Behind a robot's smoked window, two red LED modules must be held in line while everything around them looks black. Measured from the head's middle and from the rear face of the front flange, the flange has a 147 × 102 mm opening and passes eight 2.9 mm screws at x ±12 and ±62, z ±58.5; the lenses, 32 mm square, centre on x ±26.5, z 7.5 and stand 1.6 mm ahead of that face, with the window 2.3 mm ahead; each module's circuit board lies 11.6 mm behind its lens face, with screw holes 12 mm either side of the lens centre and 31.5 mm below it. The part goes in from the rear, past lugs that fill the lower corners beyond x ±71.5 up to z −52.4, and bears only the 15 g modules and the push of their plugs; the yearly need is 2.

One plate can be both mask and bracket. I print it in black PLA with the visible face on the bed, so that face comes out flat and even. It is 151 × 124 × 1.6 mm: large enough to cover the flange's opening and reach the eight screws, which clamp it there.

Each lens passes a 32.6 mm square hole, 0.3 mm clear a side. A collar 3 mm deep behind the hole keeps the module square, and its chamfered mouth guides the lens in.

The module's board must sit 11.6 − 1.6 = 10 mm behind the flange, so four 7 mm posts rise 8.4 mm from the plate. Their pilot holes are 9 mm deep and stop 1 mm short of the front, so no hole shows through the window. Notches of 4.5 × 10 mm at the corners clear the lugs.

CAD program (build123d, mm):

```python
"""Eye carrier. The origin is the head's middle, z is up and the window lies toward -y; the flange's rear face is at y = -58."""

import math
from build123d import *

WALL = 2
LEAD_IN = 0.5
PILOT_D = 2.3
PILOT_DEPTH = 9
PILOT_LEAD_IN = 0.3
CLEAR_D = 3.4
BOSS_D = 7
POCKET_PLAY = 0.3
HEAD_FRONT = -60
FACE_SCREWS = [(x, z) for x in (-62, -12, 12, 62) for z in (-58.5, 58.5)]
FLANGE_Y = HEAD_FRONT + WALL
LUG_X = 71.5
LUG_H = 10
EYE_X = 26.5
EYE_Z = 7.5
MATRIX = 32
EYE_BOARD_Y = -48
EYE_HOLES = [(-12, -31.5), (12, -31.5)]
CARRIER_W, CARRIER_H, CARRIER_T, CARRIER_COLLAR = 151, 124, 1.6, 3
SUB = Mode.SUBTRACT


def front(y):
    """Coordinates (x, z); extrudes toward -y."""
    return Plane.XZ.offset(-y)


def outline(plane, points, inset=0):
    with BuildSketch(plane) as sketch:
        Polygon(*points, align=None)
        if inset:
            offset(amount=-inset, kind=Kind.INTERSECTION)
    return sketch.sketch


def span(plane, u0, u1, v0, v1):
    return outline(plane, [(u0, v0), (u1, v0), (u1, v1), (u0, v1)])


def plates(plane, w, h, at=((0, 0),), r=0):
    with BuildSketch(plane) as sketch:
        with Locations(*at):
            RectangleRounded(w, h, r) if r else Rectangle(w, h)
    return sketch.sketch


def discs(plane, d, at=((0, 0),)):
    with BuildSketch(plane) as sketch:
        with Locations(*at):
            Circle(d / 2)
    return sketch.sketch


def pilots(plane, at, depth, d=PILOT_D):
    """Pilot holes for tapping screws or inserts, with their lead-in on the plane."""
    with BuildPart() as holes:
        extrude(discs(plane, d, at), depth)
        for point in at:
            loft([discs(plane, d + 2 * PILOT_LEAD_IN, [point]), discs(plane.offset(math.copysign(PILOT_LEAD_IN, depth)), d, [point])])
    return holes.part


def mouth(plane, u0, u1, v0, v1, inward):
    """The lead-in of a square pocket that runs from the plane along (1) or against (-1) its normal."""
    with BuildPart() as funnel:
        loft([span(plane, u0 - LEAD_IN, u1 + LEAD_IN, v0 - LEAD_IN, v1 + LEAD_IN), span(plane.offset(inward * LEAD_IN), u0, u1, v0, v1)])
    return funnel.part


# a black mask behind the window that holds both eye modules
back, half, eyes = FLANGE_Y + CARRIER_T, MATRIX / 2 + POCKET_PLAY, [(-EYE_X, EYE_Z), (EYE_X, EYE_Z)]
posts = [(x + u, z + v) for x, z in eyes for u, v in EYE_HOLES]
with BuildPart() as carrier:
    extrude(plates(front(back), CARRIER_W, CARRIER_H), CARRIER_T)
    corners = [(i * CARRIER_W / 2, j * CARRIER_H / 2) for i in (-1, 1) for j in (-1, 1)]
    extrude(plates(front(back), CARRIER_W - 2 * LUG_X + 1, 2 * LUG_H, corners), CARRIER_T, mode=SUB)
    extrude(plates(front(back), MATRIX + 2 * WALL, MATRIX + 2 * WALL, eyes, r=1), -CARRIER_COLLAR)
    extrude(discs(front(back), BOSS_D, posts), back - EYE_BOARD_Y)
    extrude(plates(front(FLANGE_Y), 2 * half, 2 * half, eyes), -CARRIER_T - CARRIER_COLLAR, mode=SUB)
    for x, z in eyes:
        add(mouth(front(back + CARRIER_COLLAR), x - half, x + half, z - half, z + half, 1), mode=SUB)
    add(pilots(front(EYE_BOARD_Y), posts, PILOT_DEPTH), mode=SUB)
    extrude(discs(front(back), CLEAR_D, FACE_SCREWS), CARRIER_T, mode=SUB)

result = carrier.part
```
